The decks of our wet bench are loose plates that lift out for cleaning. Each lies in a well, and this part holds it up along one side. Two wells with two sides each need four per bench, so 80 a year.

Measure out from the well's side wall and up from the floor. The wall is polypropylene, flat, and 870 mm long between the well's front and rear walls. The deck's underside is at 885 mm, and its edge stands 1 mm off the wall. Tank rims hang beside the ledge at heights from 847 to 882 mm, and the nearest is 13 mm from the wall. In one of the four places a faucet bracket, 20 mm thick, butts against the ledge's inner face between 862 and 882 mm.

A deck weighs about 50 N and may carry 200 N more; assume that all of it comes onto one ledge. HF, HCl and rinse water drip through here.

The nearest tank rim leaves 13 mm, so the ledge is 12 mm thick and the tank can still be lowered past it with 1 mm to spare. The deck, standing 1 mm off the wall, gets an 11 mm seat.

It is a strip of polypropylene sheet, 870 x 23 mm, routed flat and welded to the wall along its whole length. Screws would put holes in a wall that acid runs down.

The top edge on the wall's side has a bevel of 5 x 5 mm; the weld fills it and is scraped flush at 885 mm. On a square edge, a 4 mm fillet along the top would lie under the deck's edge, 1 mm off the wall, and lift the deck by about 3 mm. For the well's opposite wall the strip is turned end for end, which brings the bevel to that wall and keeps it on top.

The 23 mm height reaches from 862 to 885 mm, so the faucet bracket finds a full face to be welded to. Only one ledge needs that, but four equal strips are simpler to cut and cannot be mixed up.

Strength has plenty in hand. If all 250 N stood on the ledge's inner edge and only 50 mm of its length resisted, the stress at the wall would be 250 x 12 / (50 x 23² / 6) = 0.7 MPa. The weld in the bevel, with the strip's lower edge bearing on the wall, would be pulled with 250 x 12 / 20.5 = 146 N, which over 50 x 5 mm is 0.6 MPa. It also carries the 250 N down the wall, 250 / (50 x 5) = 1.0 MPa in shear; together that makes √(0.6² + 1.0²) = 1.2 MPa. The strip has no holes or notches.

The model, in FreeCAD:

```python
"""Side ledge, laid flat: x runs along the wall, y up and z through the thickness. The origin is the middle of the broad face on the wall, as it is before the bevel is cut."""

import FreeCAD as App
import Part
from FreeCAD import Vector

SHEET = 12
BEVEL = 5  # the weld fills it and is scraped flush, so that the deck lies flat
DECK, DECK_T = 900, 15
WELL_V0, WELL_V1 = 65, 935
UNDER_DECK = DECK - DECK_T
SIDE_LEDGE = (WELL_V0, WELL_V1, 862, UNDER_DECK)  # welded along its whole length

u0, u1, v0, v1 = SIDE_LEDGE
w = u1 - u0
h = v1 - v0

strip = Part.makeBox(w, h, SHEET, Vector(-w / 2, -h / 2, 0))
weld_edge = [edge for edge in strip.Edges if (edge.CenterOfMass - Vector(0, h / 2, 0)).Length < 0.1]  # on top, at the wall
result = strip.makeChamfer(BEVEL, weld_edge)
Part.show(result)
```
